Please design the outer wall of a breaker mechanism's frame. It works in oil, and we need 1,000 a year.

Coordinates are x, z in the plate's plane. The base is at z -15, with M5 screws at x -32 and 68, 13 mm inward of the plate's outer face.

Turning in it: a 12 mm shaft at (0, 32) and a 6 mm one at (110, 62). Held by it: 6 mm pillar ends at (21, 73), (82.9, 62.5) and (131, 54), and a 5 mm pivot pin at (-12, 80). Two M6 bolts at (4, 11.5) and (32, 11.5) clamp it onto spacers. M3 screws come from outside at (96, 66), (124, 66), (90.85, 15.1) and (109.15, 34.9), with no room for nuts behind.

A 10 mm bar swings down from above and must be stopped with its centre at (50, 99.6). Loads at any one point stay around 200 N.

Shafts, pillars and pivot pin take their places from this plate, so all their holes are cut in one flat piece and reamed together. I use 3 mm S235, laser-cut, bent once for the foot, and zinc plated. At 200 N the 5 mm pin presses with 200 / (5 × 3) = 13 MPa, so there is no need for bushes.

The foot turns inward and is 20 mm wide, with 5.5 mm holes for the base screws. It runs from x -40 to 112; the plate itself goes on to 138 to hold the last pillar, and its lower edge there rises to z 12.

The top edge is the bar's stop: its crown is flat at z 94.6, which is 99.6 less the bar's radius. Farther forward it drops to z 72, enough to cover the shaft and pillars there. The four M3 holes are tapped in the plate, as nuts have no room. The M6 holes have clearance, so the reamed holes alone do the locating.

CAD program (build123d, mm):

```python
"""Outer side plate."""

from math import atan2, cos, degrees, radians, sin, sqrt, tan
from build123d import *

CLEARANCE = {3: 3.4, 4: 4.5, 5: 5.5, 6: 6.6, 8: 9}  # ISO 273 medium, by the screw's size
HANDLE_Z = 1082
HANDLE_SWING, HANDLE_PAST = 60, 8  # up to open and relatch, and down past closed to reset the lamp
RACK_TOP = 870
TOP_PLATE_T = 6
POST_H = 20
BASE_T = 3
SLAB_T = 12
SLAB_LINER_T = 3
CROSSBAR = (0, 32)
CROSSBAR_END_D = 12
TRIP_BAR = (110, 62)
TRIP_END_D = 6
TRIP_SWING = 16
SIDE_T = 3
SIDE_FOOT = 20
SIDE_X = (-40, 138)
SIDE_TOP = 72
SIDE_SCREW_XS = (-32, 68)
CRADLE = (21, 73)
CRADLE_LIFT = 1
LIFT_STOP_AT = 62
CHEEK = (-12, 80)
STUD_R = 40
SPRING_BAR_R = 65
SPRING_BAR_AT = 25
SPRING_BAR_D = 10
SHAFT_X = 18
CRANK_L = 35
ROD_L = 100
BUFFER = (18, 11.5)
BLOCK_BOLT_PITCH = 28
ROLLER_D = 13
LINK_W = 12
PIN_D = 5
PILLAR_D = 8
PILLAR_END_D = 6
LEDGE_Z = 34
LATCH_BITE = 1.5
LATCH_BACK = 14
RESISTOR = (100, 25)
RESISTOR_HOLES = [(-9.15, -9.9), (9.15, 9.9)]
GUARD_SCREW = 3
GUARD_SCREWS = [(96, 66), (124, 66)]


def swung(point, angle, about=(0, 0)):
    """A point of a plane, turned anticlockwise about another."""
    v = (Vector(point) - Vector(about)).rotate(Axis.Z, angle) + Vector(about)
    return v.X, v.Y


def meet(a, ra, b, rb):
    """Where two circles cross, on the left of the line from the first centre to the second."""
    span = Vector(b) - Vector(a)
    along = (ra**2 - rb**2 + span.length**2) / (2 * span.length)
    return swung((a[0] + along, a[1] + sqrt(ra**2 - along**2)), heading(a, b), a)


def heading(a, b):
    return degrees(atan2(b[1] - a[1], b[0] - a[0]))


def polar(centre, r, angle, left=0):
    """The point at a distance and heading from a centre, or one to the left of it."""
    return swung((centre[0] + r, centre[1] + left), angle, centre)


DECK = -SLAB_T - SLAB_LINER_T
SLAB_Z = RACK_TOP + TOP_PLATE_T + POST_H + BASE_T - DECK
SHAFT = (SHAFT_X, HANDLE_Z - SLAB_Z)
CRANK_PIN = polar(SHAFT, CRANK_L, -HANDLE_SWING / 2)
ROLLER = (TRIP_BAR[0] + LATCH_BITE, LEDGE_Z + ROLLER_D / 2)
BLOCK_BOLTS = [(BUFFER[0] + side * BLOCK_BOLT_PITCH / 2, BUFFER[1]) for side in (-1, 1)]


def lever_stud(handle):
    """Where the rod holds the spring lever's stud, at an angle of the handle."""
    return meet(swung(CRANK_PIN, handle, SHAFT), ROD_L, CHEEK, STUD_R)


def spring_bar(handle):
    return polar(CHEEK, SPRING_BAR_R, SPRING_BAR_AT + heading(CHEEK, lever_stud(handle)) - heading(CHEEK, lever_stud(0)))


TAIL_AT = heading(CRADLE, ROLLER)
PILLARS = [polar(CRADLE, LIFT_STOP_AT, TAIL_AT + CRADLE_LIFT, (LINK_W + PILLAR_D) / 2),
           (TRIP_BAR[0] + (LATCH_BACK + PILLAR_D / 2) / cos(radians(TRIP_SWING)) + PILLAR_D * tan(radians(TRIP_SWING)), TRIP_BAR[1] - PILLAR_D)]
SIDE_SCREW_Y = SIDE_FOOT - 7
RESISTOR_SCREWS = [(RESISTOR[0] + x, RESISTOR[1] + z) for x, z in RESISTOR_HOLES]


def outline(points, plane=Plane.XY):
    """A closed outline through (u, v) or (u, v, corner radius)."""
    corners = []
    for before, point, after in zip([points[-1], *points], points, [*points[1:], points[0]]):
        here = Vector(point[:2])
        back, on = (Vector(before[:2]) - here).normalized(), (Vector(after[:2]) - here).normalized()
        radius, half = (point[2] if len(point) > 2 else 0), radians(back.get_angle(on)) / 2
        crown = here + (back + on).normalized() * (radius / sin(half) - radius) if radius else None
        corners.append((here + back * (radius / tan(half)), crown, here + on * (radius / tan(half))))
    with BuildSketch(plane) as sketch:
        with BuildLine():
            for (start, crown, end), following in zip(corners, [*corners[1:], corners[0]]):
                if crown is not None:
                    ThreePointArc(start, crown, end)
                if (following[0] - end).length > 1e-6:
                    Line(end, following[0])
        make_face()
    return sketch.sketch


def strip(points, thick, plane=Plane.XY):
    """The section of bent sheet along a middle line through (u, v) or (u, v, middle radius); bends are one thickness inside unless given."""
    spots = [Vector(p[:2]) for p in points]
    normals = [(b - a).normalized().rotate(Axis.Z, 90) for a, b in zip(spots, spots[1:])]
    sides = {1: [], -1: []}
    for point, spot, first, second in zip(points, spots, [normals[0], *normals], [*normals, normals[-1]]):
        turn = first.cross(second).Z
        radius = point[2] if len(point) > 2 else 1.5 * thick
        for side, edge in sides.items():
            at = spot + (first + second) * (side * thick / 2 / (1 + first.dot(second)))
            edge.append((at.X, at.Y, radius - side * thick / 2 * (1 if turn > 0 else -1) if abs(turn) > 1e-9 else 0))
    return outline(sides[1] + sides[-1][::-1], plane)


def discs(d, places, plane=Plane.XY):
    with BuildSketch(plane) as sketch:
        with Locations(*places):
            Circle(d / 2)
    return sketch.sketch


def frame_plate(top, holes):
    """Its face is y = 0, and its foot points to +y; top is its upper edge from the front backward."""
    (rear, front), toe, low = SIDE_X, 112, DECK + SIDE_T / 2
    with BuildPart() as plate:
        extrude(strip([(SIDE_T / 2, 0), (SIDE_T / 2, low), (SIDE_FOOT, low)], SIDE_T, Plane.YZ.offset(rear)), toe - rear)
        # Ahead of the foot, the lower edge rises to z 12
        extrude(outline([(rear, 0), (toe, 0), (toe, 12, 4), (front, 12, 4), (front, SIDE_TOP, 4), *top], Plane.XZ), -SIDE_T)
        for d, places in [(CROSSBAR_END_D, [CROSSBAR]), (TRIP_END_D, [TRIP_BAR]), *holes]:
            extrude(discs(d, places, Plane.XZ), -SIDE_T, mode=Mode.SUBTRACT)
        with Locations(*[(x, SIDE_SCREW_Y) for x in SIDE_SCREW_XS]):
            Hole(CLEARANCE[5] / 2)
    return plate.part


own_holes = (GUARD_SCREW, [*GUARD_SCREWS, *RESISTOR_SCREWS])

x, z = spring_bar(-HANDLE_PAST)
crown = round(z - SPRING_BAR_D / 2, 1)

result = frame_plate([(round(x) + 24, SIDE_TOP, 10), (round(x) + 10, crown, 6), (CHEEK[0] - 8, crown, 8), (SIDE_X[0], 40, 10)],
                   [(PILLAR_END_D, [CRADLE, *PILLARS]), (PIN_D, [CHEEK]), (CLEARANCE[6], BLOCK_BOLTS), own_holes])
```
